In the upper frame of a mobile walking trainer, the load of a rocking wheel frame enters a side tube and should reach the corner of a stiff box by a short way. Design the strut that does this.

Both neighbours are 20 × 20 mm steel tubes that meet at a right angle. Take the inner corner between them as datum. The side tube runs 240 mm from there. The cross tube runs 217 mm and ends at the box's rib, the stiff point to aim for. All lie in one plane, with a steel deck on top.

The side tube is pushed upward; the strut's share is up to 400 N at its far end. It may reach 30 mm below the deck. The frame is welded and then powder coated as a whole. One per machine, five a year.

The strut should end hard against the box's rib. At 45° a 20 mm tube covers 28.3 mm of the face it meets, 14.1 to each side of its middle. With its middle 202 mm from the corner it ends at 216.1 mm, 0.9 short of the rib. The same 202 mm on the side tube makes both mitres 45°.

That gives a length of 202 × √2 = 285.7 mm on the centre line. I use the section of its neighbours, 20 × 20 × 2 mm, so top and bottom lie flush under the deck.

Taken as a cantilever, which is harsher than its two welded ends, it sees 400 × 286 = 114,000 N mm. With its rounded corners the section has a modulus of 756 mm³, so the stress is 151 MPa, against 355 MPa for S355.

It is sawn from stock tube, mitred at both ends. A 4 mm hole in the underside lets hot air out while the ends are welded shut.

The part in FreeCAD (millimetres):

```python
"""Deck brace. Leads a share of the rocker's load to the box's rear corner.

The origin lies on the side tube's face, 202 mm from the inner corner and at half the tube's height.
x runs along the strut's middle line to the cross tube, y points toward the inner corner, z up to the deck.
"""

import math
import FreeCAD as App
import Part
from FreeCAD import Vector

TUBE = 20
TUBE_WALL = 2
DECK_BRACE = 202  # from the inner corner to the middle of each end, along the side tube and along the cross tube


def box_section(w, h, wall, length, x):
    outer = Part.makeBox(length, w, h, Vector(x, -w / 2, -h / 2))
    outer = outer.makeFillet(wall, [e for e in outer.Edges if e.BoundBox.XLength > length / 2])
    inner = Part.makeBox(length, w - 2 * wall, h - 2 * wall, Vector(x, wall - w / 2, wall - h / 2))
    return outer.cut(inner)


def tube(length, start=0, end=0, size=TUBE, wall=TUBE_WALL):
    """Square tube along x from 0. A mitre moves an end by its tangent times y."""
    lean = [math.tan(math.radians(a)) * size for a in (start, end)]
    section = box_section(size, size, wall, length + 2 * size, -size)
    points = [(-lean[0], -size), (length - lean[1], -size), (length + lean[1], size), (lean[0], size)]
    outline = Part.makePolygon([Vector(x, y, -size) for x, y in points + points[:1]])
    return section.common(Part.Face(outline).extrude(Vector(0, 0, 2 * size)))


MID = TUBE / 2

length = DECK_BRACE * math.sqrt(2)
start = 45
end = -45

rail = tube(length, start, end)
rail = rail.cut(Part.makeCylinder(4 / 2, MID, Vector(length / 2, 0, -MID)))  # vent for welding

result = rail
Part.show(result)
```
